A cleaning robot carries its battery on a flat tray inside a closed hull. This part holds the pack down.

- Pack: 180 × 125 mm, 100 mm high, 3.8 kg. Datum: its centre, at tray level.
- The tray has a lip 4 mm beyond each end of the pack's 180 mm, 18 mm high.
- Two M5 studs stand 10 mm up from the tray, 77.5 mm from the datum on either side, along the 125 mm direction.
- A 6 mm foam pad lies on the pack and should be squeezed to about 4.4 mm.
- The pack's socket, 8 mm high, lies 37 to 73 mm off the centre line through the studs. It must stay free.
- Room: 90 mm from the datum towards each stud, and 120 mm above the tray.
- Load: three times the pack's weight, 112 N, away from the tray.
- Dry, up to 70 °C. The pack comes out for service with a spanner.
- 300 a year.

The pack must be held over its top and reached from two studs, so a hat-shaped strap does it in one piece. It is 2 mm 5052 sheet, cut by laser and bent four times, which needs no tooling.

The underside of the top stands 104.4 mm above the tray: 100 mm of pack and 4.4 mm of squeezed foam. The legs leave 1 mm to the pack on each side, so it drops in but can't wander between them. Along its 180 mm only the pad's grip holds it, and the tray's lips stop it after 4 mm. At 40 mm width the strap passes the socket with 17 mm to spare, or 13 mm if the pack has slid.

The 112 N pulls up on the top through the pad, about 110 mm long. The middle then sees 56 × 64.5 − 56 × 27.5 = 2,070 N mm, or 78 MPa in a 40 × 2 mm section, about half of what 5052-H32 bears.

The feet reach 86.5 mm from the centre. Their 6.6 mm holes leave 0.8 mm round the studs, which takes up the errors of four bends but is too wide for bare nuts. An M5 nut, 8 mm across flats, bears on a rim of 0.7 mm at most, and on one side only if the stud stands off centre. That is enough for the 56 N, but not for the nut's own grip: tightened to 3 N m it presses with about 3 kN on 16 mm², or 190 MPa, so it would sink into the sheet and work loose. An M5 washer, 10 mm across and 1 mm thick, therefore goes under each nut. It covers the hole all round and spreads the 3 kN over 44 mm², or 68 MPa. Foot, washer and nut take 7.7 mm of the stud's 10 mm.

The model, in build123d:

```python
"""Battery strap."""

from build123d import *

LR = (1, -1)
CLEAR = {3: 3.4, 4: 4.5, 5: 5.5, 6: 6.6, 8: 9, 12: 12.5}
FOAM_GAP = 4.4
TRAY_T = 2
BATTERY = (180, 125, 100)
STRAP_W = 40
STRAP_FOOT = 24
STRAP_BOLT, STRAP_H = BATTERY[1] / 2 + 15, BATTERY[2] + FOAM_GAP
Z = Vector(0, 0, 1)


def bent_section(line, t, r):
    """Sheet of thickness t on the left of a line of corners, bent to the inside radius r."""
    points = [Vector(p) for p in line]
    lefts = [Z.cross((b - a).normalized()) for a, b in zip(points, points[1:])]
    pairs = list(zip([lefts[0], *lefts], [*lefts, lefts[-1]]))
    other = [p + (a + b) * (t / (1 + a.dot(b))) for p, (a, b) in zip(points, pairs)]
    with BuildSketch() as section:
        Polygon(*points, *other[::-1], align=None)
        for p, q, (a, b) in list(zip(points, other, pairs))[1:-1]:
            for corner, radius in zip((q, p) if a.cross(b).Z > 0 else (p, q), (r, r + t)):
                fillet(section.vertices().sort_by_distance(corner)[0], radius)
    return section.sketch


leg, toe = BATTERY[1] / 2 + TRAY_T, BATTERY[1] / 2 + STRAP_FOOT
with BuildPart() as strap:
    hat = [(-toe, 0), (-leg + 1, 0), (-leg + 1, STRAP_H), (leg - 1, STRAP_H), (leg - 1, 0), (toe, 0)]
    extrude(Plane.YZ * bent_section(hat, TRAY_T, TRAY_T), STRAP_W / 2, both=True)
    with Locations([(0, k * STRAP_BOLT) for k in LR]):
        Hole(CLEAR[6] / 2, 2 * TRAY_T)  # wide for the M5 studs, so a washer goes under each nut

result = strap.part
```
